A piston drives the rod of a 50 mm bore air cylinder and takes the blow at both ends of a 75 mm stroke. Datum: its rear stop face.
- Room between end plate and front collar leaves 20.5 mm for its length.
- The collar's boss (Ø30, Ø31 at most near its root, 4 mm long) must enter the piston's front and stop it.
- Rod: Ø20 shoulder, then a Ø12.5 pilot 2 mm long, a 2 mm O-ring groove and M12 × 1.25, 16.2 mm in all; it must not reach the stop face.
- Carries a wear ring (housing 50 × 46.9 × 4), a seal 50 × 42 × 2.8 and a magnet ring 49 × 42 × 4; the wear ring as far back as possible
- Air enters at the rear by a Ø3.5 hole in the bore, centred at 2.5 mm.
- Blows: 9 kN
- Quantity: 20,000 a year

Everything here is round, so it is turned from 6061-T6 bar, which also keeps the moving mass low. Lands, grooves, pilot bore and thread come from one chucking and run true to each other.

It is 20 mm long. A Ø32 recess, 3.5 mm deep, takes in the collar's boss and stops on it. The recess floor at 16.5 mm also seats the rod's shoulder, and the 16.2 mm stud ends 0.3 mm short of the rear face.

At the rear, a Ø32 boss 1 mm high strikes the end plate. Ahead of it the piston is stepped down to Ø47 up to 3.5 mm, so air from the side hole can spread. The wear ring's groove follows at 4.7 mm, then the seal's at 10 and the magnet's at 14.5 mm.

The lands are Ø49.4, 0.3 mm off the bore, so the wear ring carries the side load and the metal stays clear. Two Ø4.2 holes, 38 mm apart, take a pin spanner for tightening.

The model, in build123d:

```python
"""Piston. Rear stop face on z = 0."""

from build123d import *

BORE = 50
EDGE = 0.3
EASE, EASE_L = 0.4, 0.7  # 30 degree edges that an O-ring is pushed past
GLAND_W = 2
PISTON_D = BORE - 0.6  # the wear ring keeps its lands off the bore
PISTON_L = 20
STOP_D, STOP_H = 32, 1  # rear boss, which stops on the rear plate
RELIEF_D, RELIEF_L = 47, 2.5  # the rear end is stepped down to let the air in
CAVE_D, CAVE_H = 32, 3.5  # takes the collar's boss at full stroke
WEAR_AT, WEAR_ID, WEAR_GROOVE_W = 4.7, 46.9, 4.1  # ISO 10766 housing 50 x 46.9 x 4, as far behind the bushing as it can lie
SEAL_AT, SEAL_ID, SEAL_GROOVE_W = 10, 42, 3.15
MAGNET_AT, MAGNET_ID, MAGNET_GROOVE_W = 14.5, 42, 4.15
KEY_D, KEY_H, KEY_PITCH = 4.2, 3.5, 38  # two holes for a spanner with 4 mm pins
PILOT_D = 12.5
PILOT_L = 2
STUD_D = 12
CAVE_FLOOR = PISTON_L - CAVE_H
PISTON_THREAD = CAVE_FLOOR - PILOT_L - GLAND_W - 0.1
ON_BASE = (Align.CENTER, Align.CENTER, Align.MIN)


def half_section(*corners):
    """A face of (radius, z) corners, to be revolved about Z."""
    with BuildSketch(Plane.XZ) as section:
        with BuildLine():
            Polyline(*corners, close=True)
        make_face()
    return section.sketch


def cut_groove(bottom_d, outer_d, start, width):
    """Cuts a square groove round the piece that is being built."""
    revolve(half_section((bottom_d / 2, start), (outer_d / 2, start), (outer_d / 2, start + width), (bottom_d / 2, start + width)), Axis.Z, mode=Mode.SUBTRACT)


def piston_bore():
    """(radius, z) from the front face down to the thread: the recess, then the bore for the rod's pilot and O-ring."""
    cave, pilot = CAVE_D / 2, PILOT_D / 2
    return [(cave + EDGE, PISTON_L), (cave, PISTON_L - EDGE), (cave, CAVE_FLOOR),
            (pilot + EASE, CAVE_FLOOR), (pilot, CAVE_FLOOR - EASE_L), (pilot, PISTON_THREAD), (STUD_D / 2, PISTON_THREAD)]


with BuildPart() as piston:
    Cylinder(STOP_D / 2, STOP_H, align=ON_BASE)
    with Locations((0, 0, STOP_H)):
        Cylinder(RELIEF_D / 2, RELIEF_L, align=ON_BASE)
    with Locations((0, 0, STOP_H + RELIEF_L)):
        Cylinder(PISTON_D / 2, PISTON_L - STOP_H - RELIEF_L, align=ON_BASE)
    chamfer(piston.edges().filter_by(GeomType.CIRCLE).group_by(SortBy.RADIUS)[-1], EDGE)
    cut_groove(WEAR_ID, BORE, WEAR_AT, WEAR_GROOVE_W)
    cut_groove(SEAL_ID, BORE, SEAL_AT, SEAL_GROOVE_W)
    cut_groove(MAGNET_ID, BORE, MAGNET_AT, MAGNET_GROOVE_W)
    revolve(half_section((0, PISTON_L), *piston_bore(), (STUD_D / 2, EDGE), (STUD_D / 2 + EDGE, 0), (0, 0)), Axis.Z, mode=Mode.SUBTRACT)
    with Locations(-Plane.XY.offset(STOP_H)), GridLocations(KEY_PITCH, 0, 2, 1):
        Hole(KEY_D / 2, KEY_H)

result = piston.part
```
